Inside a mass spectrometer's ion source, an electrode behind the ionising chamber pushes the ions towards the exit at the other end. This is that electrode; 25 are needed each year.

The chamber is a cylinder, 14 mm outside with a 10 mm bore, and its open end is the datum.
- The electrode stands 1 mm off that end, at 80 V; the chamber is at 75 V.
- Two alumina tubes, 3.2 mm thick, pass 10 mm to each side of the axis. Alumina spacers, 5.5 mm across, clamp the electrode from both faces.
- A filament is held by an M2 screw with a 3.8 mm head, 10.5 mm from the axis and square to the line of the tubes. Its key comes from the electrode's side, with the electrode in place.
- A wire is joined to the edge.
- Everything must pass through a 38 mm port.
- High vacuum, about 200 °C; no magnetic material.

All this electrode has to do is cover the chamber's open end with a flat, clean surface at its own voltage. A plate does that. I cut it by laser from 0.5 mm stainless 304, which is practically non-magnetic and gives off little gas. It carries only the spacers' clamping and its own weight.

The shape comes from its neighbours. Across the tubes it is 14 mm wide, as wide as the chamber, so it covers the 10 mm bore with 2 mm to spare on each side. A full disc would hide the filament's screw. This edge lies 7 mm from the axis and the screw's head begins at 8.6, so the key gets past.

Along the tubes it is 27 mm long. The spacers end 12.75 mm from the axis and so bear fully on the plate. It passes the 38 mm port with room to spare, and its corners are rounded to 5 mm. The holes are 3.4 mm, 0.1 mm clear round each tube, so the plate slides on without chipping the ceramic.

The part in CadQuery (millimetres):

```python
"""Repeller. z = 0 is its face toward the chamber, 1 mm off the chamber's open end; z points away from the chamber, and the tubes stand along x."""

import cadquery as cq

SIDES = (-1, 1)
LENS_T = 0.5
SOURCE_D = 27
SOURCE_CUP = 14
STACK = [(s * 10, 0) for s in SIDES]
TUBE_D = 3.2

repeller = (  # narrow, so that the key reaches the filament's screw
    cq.Workplane("XY")
    .box(SOURCE_D, SOURCE_CUP, LENS_T, centered=(True, True, False))
    .edges("|Z")
    .fillet(5)
    .faces(">Z")
    .workplane(origin=(0, 0, LENS_T))
    .pushPoints(STACK)
    .hole(TUBE_D + 0.2)
)

result = repeller
```
